Part of a clean enclosure's roof must let light in and keep room air out. It fills the opening at the left side.

- Datum: middle of the opening, x right, y rear, in mm.
- The surrounding bars are 30 wide. Their middle lines lie at x ±197.5 and y ±735. Each has an inward slot 6.2 wide and 9.7 deep.
- Square 30 mm posts stand where the bars meet at the two left corners, and have no room for the pane.
- A 6 mm cable passes at (−120.5, −690) and an 8 mm cable at (−132.5, 540).
- It carries only its own weight.
- Fitted at about 20 °C, used from 10 to 35 °C.
- It is slid in while the frame is being built; no separate holders.
- 12 a year.

The slots hold the pane, so the sheet's thickness is theirs: 6 mm in 6.2. Stock sheet can be too thick for that: extruded acrylic may be 5% over, or 6.3 mm, and cast acrylic more. Order it at 6.1 mm at most, and measure it before cutting; the model still has only the nominal 6 mm, without this limit. Clear acrylic of that thickness is stiff enough across 365 mm of free width, and a laser cuts outline and holes in one pass.

The pane measures 383 × 1,458 mm and reaches 9 mm into each slot, which leaves 0.7 at every edge. Acrylic grows about 0.00005 per kelvin more than the aluminium frame, or 0.07 mm per kelvin over this length. The 1.4 mm of free length is thus used up after about 20 K; from 20 to 35 °C it needs 1.1.

At the left corners the posts would overlap the pane by 9 × 9 mm. Two 10 mm notches clear them, with 2 mm radii so that no crack starts from a sharp corner.

Both cable holes are 16 mm, which lets the lines pass with room to spare even when the pane has shifted in its slots. Bare holes, however, would not keep room air out: a ring 5 mm wide would stay open round the 6 mm cable, and one of 4 mm round the 8 mm cable. Each hole therefore takes a soft rubber grommet for a 16 mm hole in 6 mm sheet. Its bore is 1 mm smaller than the cable, so that it closes on it: 5 mm for the 6 mm cable and 7 mm for the 8 mm one. Order them with the pane, and press them in before it is slid into the frame.

CAD program (FreeCAD, mm):

```python
"""Left roof pane."""

import FreeCAD as App
import Part
from FreeCAD import Vector

WIDTH, DEPTH = 1400, 1500
PANE_T = 6
POST_X, POST_Y = WIDTH / 2 - 15, DEPTH / 2 - 15

ROOF_BAR_X = 290
TUCK = 9  # how far a pane reaches into a slot; it has 0.7 to grow at each edge
TOWER_AT, ROOF_CABLE_AT = (-608, -690), (-620, 540)
ROOF_PANE_X = (POST_X + ROOF_BAR_X) / 2
across = POST_X - ROOF_BAR_X
high = 2 * POST_Y
notched = [(-1, -1), (-1, 1)]
holes = [Vector(x + ROOF_PANE_X, y, -PANE_T / 2) for x, y in (TOWER_AT, ROOF_CABLE_AT)]  # for rubber grommets with bores of 5 and 7, which close on the cables

x, y = across / 2 - 15 + TUCK, high / 2 - 15 + TUCK
part = Part.makeBox(2 * x, 2 * y, PANE_T, Vector(-x, -y, -PANE_T / 2))

for sx, sy in notched:
    notch = Part.makeBox(20, 20, 2 * PANE_T, Vector(sx * x - 10, sy * y - 10, -PANE_T))
    upright = [e for e in notch.Edges if e.BoundBox.ZLength > PANE_T]
    part = part.cut(notch.makeFillet(2, upright))

for p in holes:
    part = part.cut(Part.makeCylinder(16 / 2, PANE_T, p))

result = part.removeSplitter()
Part.show(result)
```
